A brake magnet's winding, 7,800 turns of 0.15 mm enamelled wire on 180 V DC and 20 W, needs a former that carries it, centres it and keeps it off the steel. It goes into a ring-shaped pocket in the magnet, 52 mm across inside, 78 mm outside and 25 mm deep, which is then filled with epoxy to 0.5 mm below the pole face; the leads leave through the pocket's outer wall. Production is 4,000 a year.

Every millimetre of plastic here takes room from copper, so the walls are as thin as the job allows. The flanges are 0.9 mm at the core and 0.8 mm at the rim, and the core is 0.85 to 1.1 mm, in glass-filled nylon, which is stiff enough for winding and insulates. That leaves 11 x 22.1 = 243 mm² for the wire. The copper takes 7,800 x 0.0177 = 138 mm², a fill of 0.57.

The bore is 52.2 mm near the pocket's floor, 0.1 mm clear of the steel all round, and that centres the coil. From there it widens to 52.7 mm, so that the mould's core pulls out. The flanges end at 76.4 mm, and the 0.8 mm outside them lets the resin flow down round the coil. The length of 23.8 mm leaves 0.7 mm of resin over the front flange.

The corners have R0.5 inside and R1.4 outside. The wall keeps its thickness round the bend, and the wire meets no sharp corner. Slides in the mould form the winding's room. Between parallel faces the slides would drag over 11 mm as they open. So the flanges' inner faces have 0.5° of draft, which thins each flange from 0.9 mm at the core to 0.8 mm at the rim.

The winding's inner end needs a way out. Between closed flanges it would climb 11 mm past the side of every layer, with only enamel between it and turns at up to the full 180 V. So the front flange has a slot 1 mm wide, from the rim to within 0.1 mm of the core, with its sides rounded to R0.5. The end leaves at the core and runs up the flange's outer face beside the slot, with 0.8 mm of nylon between it and the turns. It then crosses the rim and the outermost turns on tape to reach the leads. The slot points the way one of the slides opens, so it needs no slide of its own.

CAD program (FreeCAD, mm):

```python
"""Coil former. Centres the winding on the inner pole, and keeps it off the steel.

z = 0 is the outer face of the front flange, 1.2 mm below the pole face; z runs toward the pocket's floor.
"""

from math import radians, tan

import FreeCAD as App
import Part
from FreeCAD import Vector

DRAFT = 1.5
POCKET, COIL = (26, 39, 25), (27.2, 38.2, 22)  # inner radius, outer radius, length
FORMER_T = 0.9
FORMER_R = 0.5
FORMER_PLAY = 0.1
SLIDE_DRAFT = 0.5  # on the flanges' inner faces
SLOT_W = 1
SLOT_R = 0.5
FORMER_L = COIL[2] + 2 * FORMER_T


def lean(depth, angle=DRAFT):
    return depth * tan(radians(angle))


def turned(points):
    """Revolves a half section (radius, height) about the Z axis."""
    corners = [Vector(r, 0, z) for r, z in points]
    section = Part.Face(Part.makePolygon(corners + corners[:1]))
    return section.revolve(Vector(0, 0, 0), Vector(0, 0, 1), 360)


def inner_edges(shape):
    """The two circular edges with the smallest radius."""
    circles = [e for e in shape.Edges if isinstance(e.Curve, Part.Circle)]
    return sorted(circles, key=lambda e: e.Curve.Radius)[:2]


def make_coil():
    """The winding's room, which widens outward so that the mould's slides come free."""
    inner, outer, length = COIL
    draft = lean(outer - inner, SLIDE_DRAFT)
    coil = turned([(inner, 0), (outer, -draft), (outer, length + draft), (inner, length)])
    return coil.makeFillet(FORMER_R, inner_edges(coil))


def make_slot():
    """Lets the winding's inner end out through the front flange, between rounded sides."""
    half = SLOT_W / 2 + SLOT_R
    slot = Part.makeBox(2 * half, COIL[1], 3, Vector(-half, COIL[0] + 0.1, -1))
    for x in (-half, half):
        side = Part.makeCylinder(SLOT_R, 3 * COIL[1], Vector(x, 0, FORMER_T / 2), Vector(0, 1, 0))
        slot = slot.cut(side)
    return slot


bore, rim = POCKET[0] + FORMER_PLAY, COIL[1]
former = turned([(bore + lean(FORMER_L, 0.6), 0), (rim, 0), (rim, FORMER_L), (bore, FORMER_L)])
former = former.makeFillet(FORMER_R + FORMER_T, inner_edges(former))
former = former.cut(make_coil().translated(Vector(0, 0, FORMER_T)))
former = former.cut(make_slot())

result = former
Part.show(result)
```
